- Job: the face that thumb or fingers press on inside a hard, glass-filled PP scissor loop.
- Datum: the loop's mid plane. The loop is 10 to 12 mm high.
- Seat: the loop's inner face comes to a ridge on the mid plane, where the opening is about 64 x 29 mm. From the ridge it falls away toward both faces: by 2.3 mm in 7 along the straight bar, by only 0.4 mm in 7 at the front of the bow.
- It must end flush with the loop's outside and leave at least 50 x 22 mm for the fingers.
- Load: up to 150 N from the fingers, mostly square to the face, with some push sideways out of the loop.
- Wet and greasy hands; dishwasher at 70 °C; food contact.
- Needed: 600,000 a year.

Long, hard cuts call for a soft face that can't creep out of the loop. A TPE that bonds to polypropylene is moulded straight into the loop as a second shot, which needs no glue and leaves no gap for water.

The lining is about 1.2 mm deep over the ridge along the bar, enough for the melt to flow. It grows to 4.6 mm at the front of the bow. Along the bar it is a little deeper just beside the ridge than over it, so it straddles the ridge and a sideways push meets hard plastic as well as the bond.

The finger face is a flatter curve than the loop's crown, to spread the pressure. It runs into the crown without a step at the seam. The opening left is about 60 x 24 mm.

CAD program (CadQuery, mm):

```python
"""Grip. Soft lining, moulded into the loop."""

import math
import cadquery as cq

HANDLE_H = 12
BAR_Y = (2.5, 12.5)
BOW = [  # from the stop round the loop into the straight bar
    (31.5, -1, 43, -1, 9.8), (32, 7, 43, 6.5, 9.8), (33, 15, 43.5, 13.5, 10), (35, 24, 44.8, 20, 10),
    (39, 32.5, 48, 26, 10), (46.5, 39.8, 53.5, 31.3, 10.5), (58, 45, 61.5, 35.2, 11), (72, 46.8, 72.5, 37, 11),
    (87, 44.4, 84.5, 35.7, 11), (100, 37.5, 95, 31, 10.5), (108.8, 27, 102.3, 23.7, 10), (112.5, 16.5, 104.8, 16.8, 9.8),
    (110, 7.3, 103.5, 12.1, 9.8), (102.6, 2.8, 99.5, 9.7, 9.8), (95.5, 1.9, 94.5, 9.4, 10), (89.5, 2.1, 89.3, 10.6, 10.8),
    (84, 2.4, 84, 12.2, 11.8), *[(x, BAR_Y[0], x, BAR_Y[1], HANDLE_H) for x in (78, 73, 68, 63)],
]
BAR = [  # the bar turns into the stop pad
    *[(x, BAR_Y[0], x, BAR_Y[1], HANDLE_H) for x in (63, 60, 57)], (54, 2.5, 53, 12.5, HANDLE_H), (51.8, 2.4, 47.5, 12.3, HANDLE_H),
    (50.3, 1.8, 41, 11.3, 11.8), (49.5, 0.5, 36.5, 6, 11.5), (49.3, -2, 35.5, -2, 11.4),
]
CROWN = 70  # degrees up from the opening's side, where the flatter finger face meets the crown
LINING = [(1.2, 3.8), (1.7, 4.9), (4.6, 5), (4.6, 5), (4, 4.5), (3.4, 4), (2.7, 3.4), (1.8, 2.9), (1.2, 2.6), (1.3, 2.7),
          (1.6, 2.8), (1.2, 2.7), (1.2, 2.7), (2, 3), *[(1.2, 3.5)] * 5]
MID = HANDLE_H / 2  # from the loop's mid plane to its top


def oval(w, h):
    """A handle's section: an oval crown, and a flatter face toward the fingers (+x)."""
    turns = [math.radians(CROWN + k * (180 - CROWN) / 4) for k in range(9)]
    crown = [cq.Vector(w / 2 * math.cos(t), h / 2 * math.sin(t), 0) for t in turns]
    face = cq.Edge.makeThreePointArc(crown[-1], cq.Vector(w / 2, 0, 0), crown[0]).positions([k / 4 for k in range(5)])
    runs = (crown[2:7], crown[6:8] + face + crown[1:3])
    return cq.Wire.assembleEdges([cq.Edge.makeSpline(run, parameters=list(range(len(run)))) for run in runs])


def finer(rows):
    """The rows, with one more between each two on a smooth curve."""
    out = [rows[0]]
    for k, (b, c) in enumerate(zip(rows, rows[1:])):
        a = rows[k - 1] if k else [2 * p - q for p, q in zip(b, c)]
        d = rows[k + 2] if k + 2 < len(rows) else [2 * q - p for p, q in zip(b, c)]
        out += [[(9 * (q + r) - p - s) / 16 for p, q, r, s in zip(a, b, c, d)], c]
    return out


def tube(rows):
    """A loft of ovals through the rows."""
    wires = []
    for x0, y0, x1, y1, height in finer(rows):
        across = cq.Vector(x1 - x0, y1 - y0, 0)
        middle = cq.Vector((x0 + x1) / 2, (y0 + y1) / 2, 0)
        plane = cq.Plane(origin=middle, xDir=across, normal=across.cross(cq.Vector(0, 0, 1)))
        wires.append(oval(across.Length, height).moved(plane.location))
    return cq.Solid.makeLoft(wires)


def handle():
    """The handle's outside."""
    return cq.Workplane(obj=tube(BOW)).union(cq.Workplane(obj=tube(BAR)))


def seam(z):
    """The line round the loop's opening on which core and grip meet: the ridge at z = 0, or above and below the handle."""
    rows = finer([(*row[:4], depths[z != 0]) for row, depths in zip(BOW[2:], LINING)])
    points = []
    for x0, y0, x1, y1, depth in rows:
        share = depth / math.hypot(x0 - x1, y0 - y1)
        points.append((x1 + (x0 - x1) * share, y1 + (y0 - y1) * share))
    (x_first, y_first), (_, y_last) = points[0], points[-1]
    radius = y_first - y_last - 0.5
    return (
        cq.Workplane("XY", origin=(0, 0, z))
        .spline(points, parameters=list(range(len(points))))
        .lineTo(x_first + radius, y_last)
        .tangentArcPoint((-radius, radius))
        .close()
        .val()
    )


def lined_room():
    """The loop's opening with the room that the grip takes round it."""
    return cq.Solid.makeLoft([seam(z) for z in (-MID - 1, 0, MID + 1)], True)


grip = handle().intersect(cq.Workplane(obj=lined_room()))

result = grip
```
